An air gripper opens and closes by one double-acting piston, which also carries the magnet for its position switches. Datum: the lower end of the steel shaft it drives, z = 0, up positive, all on one axis, in mm.

Requirements:
- Run in a 31.8 hard-anodised bore, greased, at 1.5 to 7 bar on either side, over 17.1 of travel.
- Locate on the shaft, 9.94 diameter, whose end has an M5 thread 7.1 deep. Closing pulls the piston off the shaft with 502 N.
- Let no air pass between the chambers, also along the shaft.
- Carry a ring magnet 30 × 22 × 2.
- Room below, piston down: a cap face at z −0.2 with a central pocket 15 wide, 4.5 deep.
- Room above, piston up: the bore ends at z 4.25. A ring-shaped recess, 17 to 31 diameter, goes on to z 8.8 round a fixed boss; its floor is the upper stop.

Little height is free below or above, so the piston nests into both spaces. It is turned from 6061-T6 with rim, grooves and pilot in one chucking, which keeps the seal true to the shaft. Hard anodising protects the lands, which also steady the shaft.

The rim is 31.65 mm across and 3.95 mm high: two 0.9 mm lands and a groove for a 1.78 mm O-ring, squeezed about 12 %. A hub, 21.9 mm outside and 18 mm inside, passes round the fixed boss. It centres the magnet, has a groove for a 22 mm circlip above it, and meets the stop with its end face.

A 4 mm pilot takes up the whole rim, so a nose of 14 × 4.4 mm goes below it into the cap's pocket and houses a countersunk M5 screw. That screw sees 502 N / 14.2 mm² = 35 MPa from the air. A small O-ring in the pilot shuts the path along shaft and screw.

The part in build123d (millimetres):

```python
"""Piston. z = 0 lies under its rim, 0.05 above the shaft's lower end."""

import math
from build123d import *

DRILL_POINT = 140  # carbide drills
LEAD = 0.3  # lead-in at small holes, and broken edges
BORE = 31.8
BEARING_D = 17
SHAFT_HOLE = 10  # the pilot's bore, 0.06 over the shaft
PISTON_D, PISTON_LAND, PISTON_LEAD = BORE - 0.15, 0.9, 0.2  # its hard-anodised lands steady the shaft while the jaws are nearly closed
PISTON_GROOVE_D = 28.7
PISTON_GROOVE_WIDTH = 2.15
MAGNET_T = 2
HUB_D = 21.9
HUB_GROOVE_D = 21
HUB_GROOVE_WIDTH = 1.3
HUB_END = 1.5
HUB_BORE = BEARING_D + 1
PISTON_RIM = 2 * PISTON_LAND + PISTON_GROOVE_WIDTH
HUB_GROOVE_Z = PISTON_RIM + MAGNET_T
PISTON_HEIGHT = HUB_GROOVE_Z + HUB_GROOVE_WIDTH + HUB_END
NOSE_D, NOSE_LENGTH = 14, 4.4  # under the rim, round the screw's head
PILOT_DEPTH = 4
SHAFT_GROOVE_D = 11.5
SHAFT_GROOVE_WIDTH = 1.3
SHAFT_GROOVE_INSET = 1
SHAFT_GROOVE_Z = PISTON_RIM - SHAFT_GROOVE_INSET - SHAFT_GROOVE_WIDTH
BOLT_HOLE = 5.5
BOLT_SINK_D = 11.6
BASE = Plane((0, 0, 0), x_dir=(1, 0, 0), z_dir=(0, 0, -1))
ON_FLOOR = (Align.CENTER, Align.CENTER, Align.MIN)


def point_length(d):
    return d / 2 / math.tan(math.radians(DRILL_POINT / 2))


def turned(*profile):
    """A solid of revolution about z through (diameter, z) points."""
    with BuildPart() as solid:
        with BuildSketch(Plane.XZ):
            with BuildLine():
                Polyline([(d / 2, z) for d, z in profile], close=True)
            make_face()
        revolve(axis=Axis.Z)
    return solid.part


def hole(*steps, lead=0, flat=False):
    """The room of a hole that runs down from z = 0 in (diameter, depth) steps, and ends flat or in the drill's point."""
    profile, top = [(0, 0)] + [(steps[0][0] + 2 * lead, 0)] * bool(lead), lead
    for d, depth in steps:
        profile += [(d, -top), (d, -depth)]
        top = depth
    return turned(*profile, (0, -top - (0 if flat else point_length(d))))


with BuildPart() as piston:
    # Rim, hub for the magnet, nose for the screw
    Cylinder(PISTON_D / 2, PISTON_RIM, align=ON_FLOOR)
    Cylinder(HUB_D / 2, PISTON_HEIGHT, align=ON_FLOOR)
    with Locations(BASE):
        Cylinder(NOSE_D / 2, NOSE_LENGTH, align=ON_FLOOR)
    with Locations((0, 0, PISTON_HEIGHT)):  # room for the bearing's boss
        Hole(HUB_BORE / 2, PISTON_HEIGHT - PISTON_RIM)
    rims = piston.edges().filter_by(GeomType.CIRCLE)
    chamfer([*rims.group_by(SortBy.RADIUS)[-1], *rims.group_by(Axis.Z)[-1], *rims.group_by(Axis.Z)[0]], PISTON_LEAD)

    # Pilot for the shaft, with the groove of its O-ring
    with Locations((0, 0, PISTON_RIM)):
        add(hole((SHAFT_HOLE, PILOT_DEPTH), lead=LEAD, flat=True), mode=Mode.SUBTRACT)
    with Locations((0, 0, SHAFT_GROOVE_Z)):
        Cylinder(SHAFT_GROOVE_D / 2, SHAFT_GROOVE_WIDTH, align=ON_FLOOR, mode=Mode.SUBTRACT)

    # Grooves for the outer O-ring and the magnet's circlip, and the screw's hole
    with BuildSketch(Plane.XZ):
        for d, z, width in ((PISTON_GROOVE_D, PISTON_LAND, PISTON_GROOVE_WIDTH), (HUB_GROOVE_D, HUB_GROOVE_Z, HUB_GROOVE_WIDTH)):
            with Locations((d / 2, z)):
                Rectangle(PISTON_D, width, align=Align.MIN)
    revolve(axis=Axis.Z, mode=Mode.SUBTRACT)
    with Locations(BASE.offset(NOSE_LENGTH)):
        CounterSinkHole(BOLT_HOLE / 2, BOLT_SINK_D / 2, counter_sink_angle=90)

result = piston.part
```
